We need the face of a toy robot: the front half of its head, 100,000 a year. Positions are from the head's centre, on the seam.
- It closes for good onto the rear shell: ABS, eight-sided, 128 mm across its upright and level flats and 135 mm across the slanting ones, 2.2 mm walls. That shell brings a lip, 1 mm thick and 2 mm high, set 1.2 mm in from the outside, and four pins, 5 mm long, at 27 mm to each side, 50 mm up and down. The pins are 5.8 mm across, but their feet are 6.4 mm for the first 1.5 mm, to weld in their sockets. A ridge on its seam, 0.8 mm wide and 0.45 mm high, welds too. On top it has half of a round post, 18.5 mm across and 23.5 mm high; the other half belongs to the face.
- Two eyes push in from the front, 30.3 mm to each side and 8 mm up. Their heads are 45 mm across. Their square pegs are 27.6 mm wide at the face, taper by 0.6° a side, and have barbs that catch at the seam.
- Ears screw in at the seam through 16.7 mm holes, into nuts with 34 mm square flanges, 3 mm thick, and 21 mm sleeves.
- Half of a 30 mm neck enters the torso's socket, which starts 64.5 mm down and is 26 mm deep. Sprung teeth there, every 11.25°, must hold the head and let it pull off.

Since the rear shell brings the pins and the lip, this one answers with sockets and a rebate. The rebate leaves 0.1 mm of play at the lip. The sockets are 6.1 mm bores in thin-walled bosses that run back from the face.

The eye pegs run in square sleeves with 1.5 mm walls. These go all the way from the face to the seam, because the barbs catch behind their ends. The mouths are rounded by 2 mm for a child's aim.

The nose is a hollow cone, 19.4 mm wide at the face and 9 mm high, placed low enough to clear the eyes' heads. The smile is a groove 0.8 mm deep, so neither needs paint.

Notched ribs hold half of each ear nut. The half neck has a 28 mm waist, ten ribs 0.65 mm high and a bead with a 30° ramp. I mould the shell in ABS, which welds to its partner, in a two-plate mould without slides.

The part in build123d (millimetres):

```python
"""Front shell. The face. Its nose and mouth, and the sockets behind it"""

import math
from functools import cache
from build123d import *

WALL, RIB = 2.2, 1.4
DRAFT, BORE_DRAFT = 1, 0.6
LEAD_IN = 0.6
THREAD_D = 16
THREAD_PLAY = 0.7
HOLE_D = THREAD_D + THREAD_PLAY
NUT_D, NUT_T, NUT_PLAY = 21, 3, 0.2  # sleeve and flange
NUT_W = 34  # the flange of ear and shoulder nuts is too large for the 31.7 small-parts cylinder of EN 71-1
EAR_NUT_L = 12
BENCH_Z = 160
SHIRT = (56, 2.5, 109, 100, 47)  # the torso round the neck: half depth, draft, height, radii of crown and shoulder
NECK_D = 30
SOCKET_L = 26
SOCKET_TOP = 115.5
HEAD_Z, HEAD_A, HEAD_FLAT, HEAD_HALF, HEAD_R, HEAD_EDGE = 340, 64, 31.5, 38.5, 8, 4.5
POST_D, POST_H = 18.5, 23.5
BEAD_H, BEAD_L, BEAD_RAMP = 1, 5.5, 30  # the head pulls off with about 25 N
NECK_CLICK, NECK_RIBS, NECK_RIB_L, NECK_RIB_H = 360 / 32, 10, 9, 0.65  # on each shell; nearer the seam they would not draw
LIP_T, LIP_H, LIP_PLAY = 1, 2, 0.1
PIN_D = 6
PIN_Y = 27
PIN_Z = 50
EAR_NUT_Y, EAR_RIB_T = 61.2, 1.2
NOSE_D, NOSE_H, NOSE_Z = 20, 9, -17
MOUTH_HALF, MOUTH_Z, MOUTH_SAG, MOUTH_W, MOUTH_DEPTH = 26, -34, 11, 7, 0.8
EYE_Y = 30.3
EYE_Z = 8
EYE_W = 26
EYE_R = 1.5
EYE_PROUD = 1.5
EYE_MOUTH_R = 2
SLEEVE_T = 1.5
EYE_PLAY = 0.15
EYE_BARB_L = 5
FLUTE_LAND = 0.2
SIDES = (1, -1)
RIGHT = Location(Plane.XZ)  # a screw's frame on the robot's right: +Z outward, +Y up
EAR_RIB_AT = (NUT_D + EAR_RIB_T) / 2 + NUT_PLAY  # the ribs keep the nut in line with its hole while the ear is out
WAIST_R = NECK_D / 2 - BEAD_H
FINGER_ROOT = SHIRT[2] - WALL


def tan(degrees):
    return math.tan(math.radians(degrees))


def end_edges(part, axis, which=-1):
    """The outline of the last (or first) face along an axis."""
    return part.faces().sort_by(axis)[which].outer_wire().edges()


def turned(*profile):
    """A solid about Z through points (r, z), closed along the axis."""
    with BuildPart() as solid:
        with BuildSketch(Plane.YZ):
            Polygon((0, profile[0][1]), *profile, (0, profile[-1][1]), align=None)
        revolve(axis=Axis.Z)
    return solid.part


def tapered(d, z0, z1, draft=DRAFT):
    """A round boss or pin, d across at z0, that narrows toward z1."""
    return turned((d / 2, z0), (d / 2 - abs(z1 - z0) * tan(draft), z1))


def ear_nut_ribs():
    """In an ear nut's frame: two ribs from the head's seam (y = 0) to its face, with the sleeve between them, notched for the flange."""
    slope, end, back = tan(BORE_DRAFT), NUT_W / 2 + NUT_PLAY, -NUT_T - NUT_PLAY
    with BuildPart() as ribs:
        with BuildSketch(Plane.XZ.offset(-HEAD_HALF)):
            with Locations(*[(s * EAR_RIB_AT, NUT_T) for s in SIDES]):
                Rectangle(EAR_RIB_T + 2 * HEAD_HALF * slope, EAR_NUT_L - 1, align=(Align.CENTER, Align.MAX))
        extrude(amount=HEAD_HALF, taper=BORE_DRAFT)
        with BuildSketch(Plane.YZ):
            near, far = ((NUT_W / 2 - y) * slope for y in (-1, end))
            Polygon((end, far), (-1, near), (-1, back - 1), (LEAD_IN + 1, back - near), (end, back - far), align=None)
        extrude(amount=NUT_W, both=True, mode=Mode.SUBTRACT)
    return ribs.part


def neck_tooth(way):
    """The section of a rib on the neck (way 1) or of a tooth on a finger (way -1), about the middle of its foot"""
    run, sunk = WAIST_R * math.radians(NECK_CLICK) / 2 - FLUTE_LAND, 0.3
    foot = FLUTE_LAND / 2 + run * (1 + sunk / NECK_RIB_H)
    with BuildSketch() as tooth:
        Polygon((-sunk, -foot), (NECK_RIB_H, -FLUTE_LAND / 2), (NECK_RIB_H, FLUTE_LAND / 2), (-sunk, foot), align=None, rotation=90 - 90 * way)
    return tooth.sketch


def head_outline(inset, x=0.0):
    a, b = HEAD_A - inset, HEAD_FLAT - inset * tan(22.5)
    with BuildSketch(Plane.YZ.offset(x)) as outline:
        Polygon((a, b), (b, a), (-b, a), (-a, b), (-a, -b), (-b, -a), (b, -a), (a, -b), align=None)
        fillet(outline.vertices(), HEAD_R - inset)
    return outline.sketch


@cache
def head_body(inset=0.0):
    """Half of the head, from its seam to +X, with half of the post and of the neck; or the room inset inside it."""
    r, root, top = POST_D / 2 - inset, HEAD_A - 0.3 - inset, HEAD_A + POST_H - inset
    neck, seat = NECK_D / 2, BENCH_Z + SOCKET_TOP - HEAD_Z
    bead = seat - SOCKET_L - 0.1
    ramp = bead - BEAD_H / tan(BEAD_RAMP)
    with BuildPart() as body:
        extrude(head_outline(inset), amount=HEAD_HALF - inset, taper=DRAFT)
        fillet(end_edges(body, Axis.X), HEAD_EDGE - inset)
        with BuildSketch(Plane.YZ) as post:
            Polygon((0, root - 1), (r + 2.5, root - 1), (r + 2.5, root), (r, root), (r, top), (0, top), align=None)
            fillet([v for v in post.vertices() if abs(v.X - r) < 0.01], 1.5)
        revolve(axis=Axis.Z)
        if inset:
            bore = (neck + WAIST_R) / 2 - inset
            add(turned((bore, 5 - HEAD_A), (bore, bead - BEAD_L + inset + 0.5), (0.01, bead - BEAD_L + inset)))
        else:  # the neck, with a collar to stand on, ribs for the fingers, and a bead that a child can pull through its socket
            add(turned((neck + WALL + 0.5, 1 - HEAD_A), (neck + WALL + 0.5, seat), (neck, seat), (neck, seat - SOCKET_TOP + FINGER_ROOT),
                       (WAIST_R, seat - SOCKET_TOP + FINGER_ROOT - 5), (WAIST_R, bead), (neck, ramp), (neck, ramp - 0.5),
                       (WAIST_R - 0.3, bead - BEAD_L + 0.3), (0.01, bead - BEAD_L)))
            with BuildSketch(Plane.XY.offset(ramp)):
                with PolarLocations(WAIST_R, NECK_RIBS, (1 - NECK_RIBS) * NECK_CLICK / 2, NECK_RIBS * NECK_CLICK):
                    add(neck_tooth(1))
            extrude(amount=NECK_RIB_L)
        split(bisect_by=Plane.YZ)
    return body.part


def eye_width(x):
    """The tapered eye peg's width where it passes x in the head."""
    return EYE_W + 2 * (x + HEAD_HALF + EYE_PROUD) * tan(BORE_DRAFT)


def eye_tunnel(front, wall=0.0):
    """A square tunnel from the face toward the seam. The peg's barbs catch behind the front one; the rear one leaves them room."""
    face, end = HEAD_HALF - wall / 2, 0 if front or not wall else EYE_BARB_L + 1
    grown = face * tan(DRAFT) + EYE_PLAY + wall
    with BuildPart() as tunnel:
        with BuildSketch(Plane.YZ.offset(face)):
            with Locations(*[(s * EYE_Y, EYE_Z) for s in SIDES]):
                RectangleRounded(eye_width(0) + 2 * grown, eye_width(0) + 2 * grown, EYE_R + grown)
        extrude(amount=end - face, taper=DRAFT)
    return tunnel.part


def head_lip(play):
    """The stepped rim by which the rear shell enters the front one, broken at post, neck and ears"""
    with BuildPart() as lip:
        extrude(head_outline(WALL - LIP_T - play, -0.5), amount=LIP_H + play + 0.5, taper=DRAFT)
        extrude(head_outline(WALL + 2 * play, -0.5), amount=LIP_H + 1, mode=Mode.SUBTRACT)
        Box(10, NECK_D + 8 - 4 * play, 3 * HEAD_A, mode=Mode.SUBTRACT)
        Box(10, 3 * HEAD_A, 2 * EAR_RIB_AT + 4 - 4 * play, mode=Mode.SUBTRACT)
    return lip.part


def head_pins():
    return [Location((0, a * PIN_Y, b * PIN_Z), (0, 90, 0)) for a in SIDES for b in SIDES]


def head_shell(front):
    """What both shells have, from the seam to +X: eye sleeves, half of each ear's hole, and ribs for the ear nuts."""
    ribs = (Pos(0, -EAR_NUT_Y, 0) * RIGHT * Rot(0, 0, -90) * ear_nut_ribs()) & head_body(WALL / 2)
    with BuildPart() as shell:
        add(head_body())
        add(head_body(WALL), mode=Mode.SUBTRACT)
        add(eye_tunnel(front, SLEEVE_T))
        add(eye_tunnel(front), mode=Mode.SUBTRACT)
        mouths = shell.faces().sort_by(Axis.X)[-1].inner_wires()
        fillet([edge for mouth in mouths for edge in mouth.edges()], EYE_MOUTH_R)
        add([ribs, ribs.mirror(Plane.XZ)])
        with Locations(*[Location((0, s * HEAD_A, 0), (90, 0, 90)) for s in SIDES]):
            Cylinder(HOLE_D / 2, 3 * WALL, mode=Mode.SUBTRACT)
    return shell.part


inner = HEAD_HALF - WALL
with BuildPart() as shell:
    add(head_shell(True))
    add(head_lip(LIP_PLAY), mode=Mode.SUBTRACT)
    with Locations(*head_pins()):
        add(tapered(PIN_D + 2 * RIB, inner + 1, 0, BORE_DRAFT))
        add(tapered(PIN_D + 0.1, -0.1, inner, BORE_DRAFT), mode=Mode.SUBTRACT)
    with Locations(Location((0, 0, NOSE_Z), (0, 90, 0))):
        add(tapered(NOSE_D, inner + 1, HEAD_HALF + NOSE_H, 15))
        fillet(end_edges(shell, Axis.X), 3)
        add(tapered(NOSE_D - 2 * WALL + 1, inner - 1, inner + NOSE_H, 15), mode=Mode.SUBTRACT)
    with BuildSketch(Plane.YZ.offset(HEAD_HALF)):
        with BuildLine(mode=Mode.PRIVATE) as smile:
            ThreePointArc((-MOUTH_HALF, MOUTH_Z), (0, MOUTH_Z - MOUTH_SAG), (MOUTH_HALF, MOUTH_Z))
        SlotArc(smile.edge(), MOUTH_W)
    extrude(amount=MOUTH_DEPTH, both=True, mode=Mode.SUBTRACT)

result = shell.part
```
